This plate closes the rear of a robot's base and carries everything that plugs in there. Origin: its centre, seen from outside, x to the right and y up, in mm.

The box's face is about 274 × 142, narrowed by its draft to 269 at the top, with a 246 × 114 opening, and has M5 threads at (±128, ±62) and (±45, ±63). A gasket lies between.

Outside, it takes:
- two connectors at (-88, 0) and (-24, 0), each needing a 35 × 82 window and M4 screws at (±16, ±51.5) from its centre
- two M16 × 1.5 air fittings at (22, 26) and (22, -6)
- a battery lid at (80, -20) over a 66 × 48 window, with M4 screws at (±36, ±30) from there

Inside, it takes a circuit board on M3 standoffs at (80 ± 30, 31 ± 20) and an M4 earth screw at (22, -36).

Coolant splashes the outside. We build 400 a year.

Splash decides the thickness. Every screw hole that no gasket or fitting closes must be blind. The deepest is the earth screw's: its M4 thread, 7.5 mm deep, needs a drilled depth of 9.6 mm, and the drill's point ends at about 10.6 mm. In a 12 mm plate 1.4 mm of metal remains; a 10 mm plate would be drilled through.

I use 6061 aluminium, which taps well, doesn't rust and takes the earth screw. The plate is 270 × 138 mm, 2 mm inside the box's edge above and below. At the sides the box's draft uses up that margin: near the top the plate stands out by about 0.4 mm, which doesn't touch the seal. A laser cuts the outline and the three windows. The threads are then drilled from both sides: connectors and lid from outside, board and earth from inside. Where a lid screw and a standoff come close, at (44, 10) and (50, 11), about 2.5 mm of metal stays between the threads.

Of the holes, only the eight of 5.5 mm for the panel screws and the two M16 threads go through. Paint finishes it, but the threads and a circle of 12 mm round the earth screw, on the inside, are masked: the earth terminal needs bare metal, or a fault could leave the plate live.

The part in CadQuery (millimetres):

```python
"""Connector plate."""

import math
import cadquery as cq

PITCH = {3: 0.5, 4: 0.7}
CLEAR = {5: 5.5}


def corners(x, y):
    return [(x, y), (-x, y), (-x, -y), (x, -y)]


PANEL_SIZE, PANEL_T = (270, 138), 12  # thick enough for blind threads
PANEL_HOLES = corners(128, 62) + corners(45, 63)
CONNECTORS = [(-88, 0), (-24, 0)]
CONNECTOR_WINDOW = (35, 82)
CONNECTOR_HOLES = corners(16, 51.5)
PANEL_AIR = [(22, 26), (22, -6)]
PANEL_EARTH = (22, -36)
BOARD_AT = (80, 31)
BOARD_HOLES = corners(30, 20)
BATTERY_LID = (80, -20)  # on the connector plate, turned by 90 degrees
LID_WINDOW = (48, 66)
LID_HOLES = corners(30, 36)

BOARD_POINTS = [(BOARD_AT[0] + x, BOARD_AT[1] + y) for x, y in BOARD_HOLES]
BATTERY_LID_POINTS = [(BATTERY_LID[0] - y, BATTERY_LID[1] + x) for x, y in LID_HOLES]
CONNECTOR_POINTS = [(a + x, b + y) for a, b in CONNECTORS for x, y in CONNECTOR_HOLES]

TOP = cq.Plane(origin=(0, 0, PANEL_T), xDir=(1, 0, 0), normal=(0, 0, 1))
UNDERSIDE = cq.Plane(origin=(0, 0, 0), xDir=(1, 0, 0), normal=(0, 0, -1))


def window(points, width, height, r):
    return (
        cq.Workplane("XY")
        .pushPoints(points)
        .rect(width, height)
        .extrude(PANEL_T)
        .edges("|Z")
        .fillet(r)
    )


def tapped(plane, points, d, thread):
    """Tapped holes, drilled three pitches deeper than their thread."""
    r, core = d / 2, (d - PITCH[d]) / 2
    depth = thread + 3 * PITCH[d]
    tip = depth + core / math.tan(math.radians(59))
    tool = (
        cq.Workplane("XZ")
        .polyline([(0, -tip), (core, -depth), (core, -thread), (r, -thread), (r, 0.5), (0, 0.5)])
        .close()
        .revolve(360, (0, 0), (0, 1))
        .val()
    )
    return cq.Workplane(plane).pushPoints(points).eachpoint(lambda loc: tool.moved(loc), True)


plate = (
    cq.Workplane("XY")
    .box(*PANEL_SIZE, PANEL_T, centered=(True, True, False))
    .edges("|Z")
    .fillet(5)
    .cut(window([BATTERY_LID], *LID_WINDOW[::-1], 10))
    .cut(window(CONNECTORS, *CONNECTOR_WINDOW, 2))
)

# only the holes that a gasket or a fitting's seal closes go through
plate = (
    plate.faces(">Z")
    .workplane(origin=(0, 0, PANEL_T))
    .pushPoints(PANEL_HOLES)  # panel screws
    .hole(CLEAR[5])
    .pushPoints(PANEL_AIR)  # air fittings
    .hole(16)
)

plate = (
    plate
    # connector and lid screws
    .cut(tapped(TOP, CONNECTOR_POINTS + BATTERY_LID_POINTS, 4, 6.5))
    # board standoffs
    .cut(tapped(UNDERSIDE, [(x, -y) for x, y in BOARD_POINTS], 3, 7))
    # earth screw
    .cut(tapped(UNDERSIDE, [(PANEL_EARTH[0], -PANEL_EARTH[1])], 4, 7.5))
)

result = plate
```
